- Fingers turn this knob to set a timer relay. The scale behind it must be read through it: numerals at 13 mm radius, ticks out to 18 mm.
- Heights count from the scale plate's face; the front limit is 12 mm.
- Shaft: 6 mm, 4.5 mm across its flat, which lies opposite the pointer; it ends at 6.0 mm. It belongs to a potentiometer with 280 degrees of turn, whose inner stops must be spared.
- Pointer: its 9.2 mm hub lies behind the knob, front face at 1.6 mm.
- Stop post: at 6 o'clock, 17.9 to 19.15 mm radius, 12 degrees wide, 1.3 mm high. The scale spans 250 degrees about 12 o'clock; turning ends 5 degrees beyond it.
- Cap: 10.5 mm disc; its 1.5 mm stem passes 1.3 mm of wall and ends in a 2.5 x 0.9 mm head.
- A screwdriver must reach a selector 23.5 mm from the axis.
- 100,000 a year, -10 to +55 C.

Since the scale is read through the knob, it is a hollow shell of clear polycarbonate, moulded in a polished tool, with a plain 1.6 mm front wall over the numerals and the inner ends of the ticks.

At 39 mm across it gives the fingers a large grip and still leaves 23.5 - 19.5 = 4 mm beside the selector's axis for a screwdriver. The rim has 164 ribs, 0.3 mm deep, and narrows toward the front so that they leave the mould.

Two lugs under the skirt meet the post. At either end of the scale the pointer is 55 degrees from the post's centre. Taking off half the post, half a 12 degree lug and 5 degrees of overrun puts the lugs 38 degrees either side of the pointer. Total turn is 260 degrees, which leaves the potentiometer 10 degrees at each end. Lug and post overlap by 0.9 mm in height.

The D-shaped bore takes 4.4 mm of shaft. Five crush ribs, each 0.12 mm into the shaft, take up the play. Beyond the shaft's end, 1.4 mm of bore holds the head of the cap's stem.

The part in CadQuery (millimetres):

```python
"""Dial."""

import math

import cadquery as cq

PLAY = 0.1  # a side round the cap and its stem, on the diameter round the shaft


def polar(radius, angle):
    return radius * math.cos(math.radians(angle)), radius * math.sin(math.radians(angle))


SWEEP = 250
DIAL_R, DIAL_EDGE_R, DIAL_FRONT_R, DIAL_WALL = 19.5, 19.1, 18, 1.6
DIAL_Z, DIAL_EDGE_Z, DIAL_FRONT_Z = 1.6, 8.5, 9.3
DIAL_CEILING_Z = DIAL_FRONT_Z - DIAL_WALL
RIBS, RIB_DEEP, HUB_R = 164, 0.3, 4.6
CAP_D = 10.5
CAP_Z = 8.7
BORE_END_Z = 7.4
STEM_D = 1.5
CRUSH, GRIP_R = 0.24, 0.3  # crush ribs on the shaft, on the diameter
OVERRUN, STOP_ARC, STOP_H = 5, 12, 1.2  # the dial stops 5 degrees beyond the scale, short of the potentiometer's ends
SHAFT_D = 6
SHAFT_FLAT = 4.5


def dial_stop(angle):
    """Outline of a stop under the dial's skirt, centred on `angle`."""
    inner, outer = DIAL_R - DIAL_WALL, DIAL_R - RIB_DEEP - 0.05
    start, end = angle - STOP_ARC / 2, angle + STOP_ARC / 2
    return (
        cq.Workplane(origin=(0, 0, DIAL_Z))
        .moveTo(*polar(inner, start))
        .lineTo(*polar(outer, start))
        .threePointArc(polar(outer, angle), polar(outer, end))
        .lineTo(*polar(inner, end))
        .threePointArc(polar(inner, angle), polar(inner, start))
        .close()
    )


def d_section(play=0):
    """Section of the 6 mm D shaft, its flat opposite the pointer."""
    r = (SHAFT_D + play) / 2
    x = SHAFT_D / 2 - SHAFT_FLAT - play / 2
    y = math.sqrt(r**2 - x**2)
    return cq.Workplane(origin=(0, 0, DIAL_Z)).moveTo(x, -y).threePointArc((r, 0), (x, y)).close()


def grip_ribs():
    """Section of the crush ribs in a bore for the shaft: three on the round and two on the flat."""
    x = (SHAFT_D + CRUSH) / 2 - SHAFT_FLAT - GRIP_R
    return (
        cq.Workplane(origin=(0, 0, DIAL_Z))
        .polarArray((SHAFT_D - CRUSH) / 2 + GRIP_R, -80, 160, 3)
        .circle(GRIP_R)
        .pushPoints([(x, -1.8), (x, 1.8)])
        .circle(GRIP_R)
    )


outlines = [
    cq.Wire.makePolygon(
        [cq.Vector(*polar(r * (1 - k % 2 * RIB_DEEP / DIAL_R), k * 180 / RIBS), z) for k in range(2 * RIBS)],
        close=True,
    )
    for z, r in ((DIAL_Z, DIAL_R), (DIAL_EDGE_Z, DIAL_EDGE_R), (DIAL_FRONT_Z, DIAL_FRONT_R))
]
hollow = (
    cq.Workplane("XZ")
    .polyline([
        (HUB_R, DIAL_Z), (DIAL_R - DIAL_WALL, DIAL_Z),
        (DIAL_EDGE_R - DIAL_WALL, DIAL_CEILING_Z), (HUB_R + 0.2, DIAL_CEILING_Z),
    ])
    .close()
    .revolve(360, (0, 0, 0), (0, 1, 0))
    .faces(">Z")
    .edges()
    .fillet(0.5)
)
dial = (
    cq.Workplane(obj=cq.Solid.makeLoft(outlines, True))
    .cut(hollow)
    .cut(d_section(PLAY).extrude(BORE_END_Z - DIAL_Z))
    .union(grip_ribs().extrude(BORE_END_Z - DIAL_Z))
)
for side in (-1, 1):
    dial = dial.union(dial_stop(side * (180 - SWEEP / 2 - OVERRUN - STOP_ARC)).extrude(-STOP_H))

result = (
    dial.faces(">Z")
    .workplane(origin=(0, 0, DIAL_FRONT_Z))
    .cboreHole(STEM_D + 2 * PLAY, CAP_D + 2 * PLAY, DIAL_FRONT_Z - CAP_Z, DIAL_FRONT_Z - BORE_END_Z)
)
```
